Lower closure of a thumb-sized steering servo for model cars, used dry but in dust. Datum: z up from the servo's bottom face, x from its middle toward the cable, in mm.

- It meets the middle section at z 8.6, outline 28.2 × 14. That section's lips, 0.35 thick and flush with the inside of its 0.8 wall, hang 0.7 below the seam, 21 long on both sides and 6.8 on the −x end.
- Four 1.4 screws at 25.2 × 11 come from below and clamp the housing. Their heads, 2.3 × 0.75, must not stand out.
- The motor, at x −6.2, ends at z 1.1, with a 4.0 tail down to z 0.9.
- A circuit board 13 × 11.6, centred on x 6.4, has its underside at z 3.4 and is located from above, by the middle section's four posts at x 1.5 and 9.4 on both sides. It needs support from below.
- Three bonded wires, each 1.15 across at 1.2 pitch, leave the +x end just under the seam. A pull on them must not reach their solder joints.
- Yearly need: 300,000.

The motor's tail decides the floor: 0.8 mm thick, it leaves 0.1 mm free. The cover is a drafted tray, injection moulded in PBT-GF30 and open at the seam.

Each corner has a notch 1.0 mm deep, so a screw head lies 0.25 mm below the face. Plinths inside keep a full wall round the notches. The screw holes are 1.5 mm at the head and widen to 1.63 mm at the seam, so their core pins draw out.

A rabbet 0.8 mm deep takes the 0.7 mm lips without holding the seam open. For the same reason the four ledges under the board stop at z 3.2, 0.2 mm below it.

The wires leave through a notch 3.7 mm wide and 0.95 mm high. Closing the housing squeezes them by 0.2 mm, which is the strain relief and needs no further piece.

The part in FreeCAD (millimetres):

```python
"""Bottom cover."""

import FreeCAD as App
import Part
from FreeCAD import Vector
from math import radians, tan

CASE_L, CASE_W, CASE_R = 28.2, 14.0, 0.7
LOWER_SEAM = 8.6
EDGE_R, SEAM_BREAK = 0.3, 0.08
DRAFT = 0.5
WALL, RIB, ROOM_R, FLOOR_R = 0.8, 0.8, 0.4, 0.25
ROOM_L, ROOM_W = CASE_L - 2 * WALL, CASE_W - 2 * WALL
RUN = 0.12
FLOAT = 0.1  # room behind a part that must not hold a seam open
LIP_T, LIP_H, LIP_SIDE, LIP_END = 0.35, 0.7, 21.0, 6.8  # locating lips of the lower seam
DIMPLE_D = 1.7
DIMPLE_DEPTH = 0.2
BOTTOM_DIMPLE_X = 1.0
SCREW_INSET, NOTCH, NOTCH_R, NOTCH_DEPTH = 1.5, 2.85, 1.3, 1.0
SCREW_DX, SCREW_DY = CASE_L - 2 * SCREW_INSET, CASE_W - 2 * SCREW_INSET
CLEAR_D = 1.5
CORNER_R = 1.55
CORNER = SCREW_INSET + CORNER_R
BOARD_X = 6.4
BOARD_Z = 3.4
POST_XS = (-4.9, 3.0)
POST_Y = 4.7
EXIT_W = 3.7
EXIT_H = 0.95
LEAD_Z = LOWER_SEAM - EXIT_H / 2


def rounded_rectangle(length, width, radius, z=0.0):
    """Wire of a rectangle with round corners, centred on the z axis."""
    x, y = length / 2 - radius, width / 2 - radius
    centres = ((x, y), (-x, y), (-x, -y), (x, -y))
    arcs = [
        Part.makeCircle(radius, Vector(cx, cy, z), Vector(0, 0, 1), 90 * i, 90 * (i + 1))
        for i, (cx, cy) in enumerate(centres)
    ]
    edges = []
    for arc, following in zip(arcs, arcs[1:] + arcs[:1]):
        start = arc.valueAt(arc.LastParameter)
        end = following.valueAt(following.FirstParameter)
        edges += [arc, Part.makeLine(start, end)]
    return Part.Wire(edges)


def drafted_block(length, width, radius, z_start, z_end):
    """A rounded block that narrows by the draft from z_start to z_end."""
    inset = abs(z_end - z_start) * tan(radians(DRAFT))
    start = rounded_rectangle(length, width, radius, z_start)
    end = rounded_rectangle(length - 2 * inset, width - 2 * inset, radius - inset, z_end)
    return Part.makeLoft([start, end], True, True)


def at_corners(shape, dx, dy, z=0.0):
    """Four copies of a shape, on the corners of a dx by dy rectangle."""
    return [shape.translated(Vector(x, y, z)) for x in (-dx / 2, dx / 2) for y in (-dy / 2, dy / 2)]


def corner_bosses(z, height):
    """The four corner bosses, each round about its screw and run out into both walls."""
    boss = drafted_block(2 * CORNER, 2 * CORNER, CORNER_R, 0, height)
    return at_corners(boss, CASE_L, CASE_W, z)


def lips(play=0.0):
    """Outline that spans the middle case's lips, which lie on the inner half of the wall on both sides and at the motor end."""
    strips = []
    for x, length, width in (
        (0, LIP_SIDE + play, ROOM_W + 2 * LIP_T + play),
        (-ROOM_L / 2, 2 * LIP_T + play, LIP_END + play),
    ):
        strips.append(Part.makePlane(length, width, Vector(x - length / 2, -width / 2, 0)))
    return strips


def screw_hole(length):
    """A clearance hole that narrows by the draft from its mouth on z = 0."""
    mouth_r = CLEAR_D / 2 + length * tan(radians(DRAFT))
    return Part.makeCone(mouth_r, CLEAR_D / 2, length, Vector(0, 0, 0), Vector(0, 0, -1))


def bottom_room():
    room = drafted_block(ROOM_L, ROOM_W, ROOM_R, LOWER_SEAM, WALL)
    room = room.makeFillet(FLOOR_R, [e for e in room.Edges if abs(e.CenterOfMass.z - WALL) < 1e-3])
    room = room.cut(corner_bosses(WALL, LOWER_SEAM - WALL))
    # Plinths keep a full wall round the notches for the screw heads
    outline = rounded_rectangle(2 * (NOTCH + WALL), 2 * (NOTCH + WALL), NOTCH_R + WALL)
    plinth = Part.Face(outline).extrude(Vector(0, 0, NOTCH_DEPTH))
    room = room.cut(at_corners(plinth, CASE_L, CASE_W, WALL))
    # Ledges under the board; they leave it float, so that the seam closes
    ledge_w = ROOM_W - 2 * POST_Y
    ledges = [
        Part.makeBox(
            RIB,
            ledge_w,
            BOARD_Z - 2 * FLOAT - WALL,
            Vector(BOARD_X + x - RIB / 2, y - ledge_w / 2, WALL),
        )
        for x in POST_XS
        for y in (-ROOM_W / 2, ROOM_W / 2)
    ]
    return room.cut(ledges)


cover = drafted_block(CASE_L, CASE_W, CASE_R, LOWER_SEAM, 0)
cover = cover.makeFillet(EDGE_R, [e for e in cover.Edges if abs(e.CenterOfMass.z) < 1e-3])
cover = cover.makeChamfer(SEAM_BREAK, [e for e in cover.Edges if abs(e.CenterOfMass.z - LOWER_SEAM) < 1e-3])
cover = cover.cut(bottom_room())
# Rabbet for the middle case's lips
cover = cover.cut(
    [
        strip.translated(Vector(0, 0, LOWER_SEAM)).extrude(Vector(0, 0, -(LIP_H + FLOAT)))
        for strip in lips(RUN)
    ]
)
# Corner notches for the screw heads
notch = Part.Face(rounded_rectangle(2 * NOTCH, 2 * NOTCH, NOTCH_R)).extrude(Vector(0, 0, NOTCH_DEPTH))
cover = cover.cut(at_corners(notch, CASE_L, CASE_W))
cover = cover.cut(at_corners(screw_hole(LOWER_SEAM - NOTCH_DEPTH), SCREW_DX, SCREW_DY, LOWER_SEAM))
# Notch that pinches the lead against the middle case, as its strain relief
cover = cover.cut(
    Part.makeBox(
        3 * WALL,
        EXIT_W,
        EXIT_H,
        Vector(ROOM_L / 2 - 3 * WALL / 2, -EXIT_W / 2, LEAD_Z - EXIT_H / 2),
    )
)
cover = cover.cut(
    Part.makeCone(DIMPLE_D / 2, DIMPLE_D / 2 - DIMPLE_DEPTH, DIMPLE_DEPTH, Vector(BOTTOM_DIMPLE_X, 0, 0))
)

result = cover.removeSplitter()
Part.show(result)
```
